- 360,000 a year: 36 on each heater.
- Job: carry about 10 W each from a flat heating strip into still air.
- The strip is stainless steel 304, 38.1 × 8.2 mm with 1.6 mm corner radii, and runs at up to 350 °C. Fins go on over one end.
- The 36 fins share 180 mm of strip, evenly spaced, with upright air gaps. No other piece lies between them to set the spacing.
- Room, from the strip's centreline: 20 mm toward the mounting panel, 24 mm away from it, and 27 mm to each side.
- Mass: at most 7 g each.
- The grip must last through years of heating and cooling.

At this number the fin should be one stamping that fixes and spaces itself. It is 304, like the strip, so both grow alike and the grip stays. At 0.5 mm thick and 48 × 33 mm it weighs about 5.9 g; 0.8 mm would break the 7 g limit.

Two flanges, 35 mm wide, are bent from the slot's own metal and lie on the strip's broad faces, where they take the heat. They leave the die toed in by 4 degrees, and the strip springs them open.

180 mm over 36 fins gives a 5 mm pitch. Three fingers, two on the upper flange and one on the lower, reach 5.13 mm and seat on the next fin's bend radius. They need more metal than half the slot offers, so the slit between the flanges is stepped and the fingers interlock in the flat.

Reliefs at the flanges' ends keep the bends from tearing. The 3 mm hole is the die's pilot.

The model, in CadQuery:

```python
"""Fin. Two flanges are bent up out of the slot, and grip the sheath's broad faces."""

import math
import cadquery as cq

STRIP_W = 38.1
STRIP_H = 8.2
FIN_W, FIN_H, FIN_T, FIN_R = 48, 33, 0.5, 5.5
FIN_PITCH = 5
FIN_SLOT_W, RELIEF_H, RELIEF_R = STRIP_W + 0.4, 11, 0.5
FLANGE_W, FLANGE_H, FLANGE_R = 35, 4, 0.5
FLANGE_GAP = STRIP_H - 0.04  # the flanges are drawn as they sit on the sheath
KNEE = FIN_T + FLANGE_R
FLANGE_ROOT = FLANGE_GAP / 2 + KNEE
FINGER_W, SLIT_W, FINGER_H = 17, 0.8, FIN_PITCH + KNEE - math.sqrt(KNEE**2 - FLANGE_R**2)
PILOT_D, PILOT_UP = 3, 11.5

grip = FLANGE_GAP / 2
c45 = math.sqrt(0.5)
flanges = (
    cq.Workplane("YZ")
    .moveTo(FLANGE_ROOT, 0)
    .lineTo(FLANGE_ROOT, FIN_T)
    .threePointArc(
        (FLANGE_ROOT - FLANGE_R * c45, KNEE - FLANGE_R * c45), (grip + FIN_T, KNEE)
    )
    .lineTo(grip + FIN_T, FINGER_H)
    .lineTo(grip, FINGER_H)
    .lineTo(grip, KNEE)
    .threePointArc((FLANGE_ROOT - KNEE * c45, KNEE - KNEE * c45), (FLANGE_ROOT, 0))
    .close()
    .extrude(FLANGE_W / 2, both=True)
    .mirror("XZ", union=True)
)
middle = (
    cq.Workplane("XY", origin=(0, grip, FLANGE_H))
    .rect(FINGER_W + 2 * SLIT_W, grip)
    .extrude(FINGER_H)
)
sides = (
    cq.Workplane("XY", origin=(0, -grip, FLANGE_H))
    .rarray(FINGER_W + FLANGE_W, 1, 2, 1)
    .rect(FLANGE_W, grip)
    .extrude(FINGER_H)
)
flanges = flanges.cut(middle).cut(sides)

slot = cq.Workplane("XY").rect(FIN_SLOT_W, 2 * FLANGE_ROOT).extrude(FIN_T)
reliefs = (
    cq.Workplane("XY")
    .rarray((FIN_SLOT_W + FLANGE_W) / 2, 1, 2, 1)
    .rect((FIN_SLOT_W - FLANGE_W) / 2, RELIEF_H)
    .extrude(FIN_T)
    .edges("|Z")
    .fillet(RELIEF_R)
)
pilot = cq.Workplane("XY").center(0, PILOT_UP).circle(PILOT_D / 2).extrude(FIN_T)
plate = (
    cq.Workplane("XY")
    .rect(FIN_W, FIN_H)
    .extrude(FIN_T)
    .edges("|Z")
    .fillet(FIN_R)
    .cut(slot)
    .cut(reliefs)
    .cut(pilot)
)

result = plate.union(flanges)
```
